A pipette's piston runs through an O-ring deep inside a narrow cone. If that ring moves with the piston, the dose is wrong. This piece must pass the return spring's force, 4.7 to 7.3 N, down to the ring and touch nothing else on the way.

Zero is the ring's upper face; heights go up. The gland round the ring is 2.75 mm across up to 0.1 mm. A funnel of 20° a side then opens to 3.6 mm. The bore grows evenly to 4.6 mm at 57.4 mm, then to 6.0 mm at 67.9 mm, where an 8.2 mm chamber begins.

The spring's lower end stands at 70.4 mm; it is 7.4 mm outside and 6.2 mm inside. The piston, 1.13 mm across, slides 13 mm through the middle and is threaded in from above at assembly.

Silicone grease is present. 50,000 a year.

Only the ring may carry this piece, so every other face stands clear. It is a slim acetal tube, 72.9 mm long, moulded on one tapered core held at both ends.

The nose is 2.55 mm across and enters the gland with 0.1 mm a side. Its 1.4 mm bore clears the piston and leaves a broad face on the rubber. Above the nose the tube widens at the funnel's own 20°, but stands clear of it, and can follow the ring about 0.37 mm down before they touch.

The shank starts at 3.4 mm and keeps about 0.1 mm a side to the cone. Its wall is 0.9 mm.

At the top a flange, 7.9 mm across and 1.5 mm thick, carries the spring. It stays 1 mm above the chamber's floor, so the force cannot leak into the cone. A 5.8 mm pilot centres the spring, and the bore opens upwards to lead the piston in.

CAD program (CadQuery, mm):

```python
"""Support tube. It rests on the O-ring alone, so that the return spring presses the ring onto the gland's floor; its bore leads the piston in"""

import math
import cadquery as cq

DRAFT = 0.5
SLOPE = math.tan(math.radians(DRAFT))
WALL = 1.5
PLAY = 0.2
CHAMBER_D = 8.2
CHAMBER_Z = -9
SEAL_Z = -78
GLAND_D = 2.75
SEAL_H = 1.1  # the spread ring's height under the sprung support tube, which keeps it from rolling with the piston
GLAND_LEAD = math.tan(math.radians(20))  # slope of the funnel that leads the ring in
TUBE_D, TUBE_BORE = 3.4, 1.6  # above its tapered end, which stands clear of the funnel
TUBE_NOSE_L, TUBE_NOSE_BORE = 0.2, 1.4  # the nose slides in the gland
SPRING_PILOT = 5.8
TUBE_Z = SEAL_Z + SEAL_H
NECK_Z = -19.5
RETURN_SPRING_Z = CHAMBER_Z + 1 + WALL


def funnel_h(r, start=GLAND_D / 2):
    """Height in which the slope of the gland's funnel widens from start to that radius."""
    return (r - start) / GLAND_LEAD


r, bore, pilot, flange, seat = TUBE_D / 2, TUBE_BORE / 2, SPRING_PILOT / 2, CHAMBER_D / 2 - 0.15, RETURN_SPRING_Z - TUBE_Z
neck, nose = NECK_Z - TUBE_Z, (GLAND_D - PLAY) / 2
taper = TUBE_NOSE_L + funnel_h(r, nose)
end = [(bore, 2 * taper), (TUBE_NOSE_BORE / 2, taper), (TUBE_NOSE_BORE / 2, 0), (nose, 0), (nose, TUBE_NOSE_L), (r, taper)]

result = (
    cq.Workplane("XZ")
    .polyline([*end, (r + neck * SLOPE, neck), (pilot - 0.1, seat - WALL), (flange, seat - WALL), (flange, seat), (pilot, seat),
               (pilot - 0.2, seat + 2.5), (pilot - 1, seat + 2.5), (bore + neck * SLOPE, neck)])
    .close()
    .revolve(360, (0, 0, 0), (0, 1, 0))
)
```
